Wires for a camera, up to four of 0.9 mm and six of 0.4 mm, must pass through the middle of a small gimbal motor, whose shaft also carries up to 181 g through shocks of 7 g. Measured from the back of the motor's flange, two 6 x 10 x 3 bearings sit at 1 to 4 and 7.5 to 10.5 mm, a 0.5 mm shim follows, and the rotor cup's 3 mm floor, bored 5.5 mm, lies on it from 11 to 14 mm; the cup must press on the shim to preload the bearings. The shaft may stand up to 1 mm out of the cup, and must stay inside the flange's back; three motors in each aircraft make 450 shafts a year.

The bearings set 6 mm outside, and the wires want the widest bore. At 3.5 mm the bore has 9.6 mm² for 3.3 mm² of wire, and leaves about 1 mm of wall at the thinnest place. It is turned from free-cutting 303 stainless and ground. The wires bend over both mouths of the bore, and sharp edges would chafe them as the motor turns, so both are rounded to 0.3 mm and left free of burrs.

A head, 7.4 mm across and 0.8 mm thick, pulls on the first bearing's inner ring and stays 0.2 mm inside the flange's back. The 6 mm part ends at 10.7 mm, 0.3 mm short of the cup, so the cup bears on the shim and not on the shoulder.

Beyond it the shaft is 5.46 mm, which leaves a thin gap for retaining compound. The bond carries 0.181 x 9.81 x 7 = 12.4 N over 51 mm², or 0.24 MPa. The end stands 0.8 mm out of the cup.

The part in CadQuery (millimetres):

```python
"""Gimbal shaft."""

import cadquery as cq

BOND = 0.04
GM_H = 14
GM_FLOOR = 3
GM_BEARING, GM_BEARING_Z = (6, 10, 3), (1, 7.5)
GM_SEAT, GM_SHAFT_BORE, GM_PILOT, GM_SHAFT_HEAD = 5.5, 3.5, 0.8, (7.4, 0.8)
GM_MOUTH_R = 0.3  # the wires bend over both mouths of the bore; no burrs
GM_SHOULDER = GM_H - GM_FLOOR - 0.3  # short of the cup's floor, so that the cup bears on the shim and preloads the bearings
GM_SHAFT = [(GM_SHAFT_HEAD[0] / 2, GM_BEARING_Z[0] - GM_SHAFT_HEAD[1]), (GM_SHAFT_HEAD[0] / 2, GM_BEARING_Z[0]), (GM_BEARING[0] / 2, GM_BEARING_Z[0]), (GM_BEARING[0] / 2, GM_SHOULDER),
            ((GM_SEAT - BOND) / 2, GM_SHOULDER), ((GM_SEAT - BOND) / 2, GM_H + GM_PILOT - 0.3), ((GM_SEAT - BOND) / 2 - 0.3, GM_H + GM_PILOT)]


def turned(points):
    """The half section of a round piece, from (radius, z) points."""
    return cq.Workplane("XZ").polyline(points).close()


result = (
    turned([(GM_SHAFT_BORE / 2, GM_SHAFT[0][1]), *GM_SHAFT, (GM_SHAFT_BORE / 2, GM_SHAFT[-1][1])])
    .revolve(360, (0, 0, 0), (0, 1, 0))
    .edges("%CIRCLE")
    .edges(cq.selectors.RadiusNthSelector(0))
    .fillet(GM_MOUTH_R)
)
```
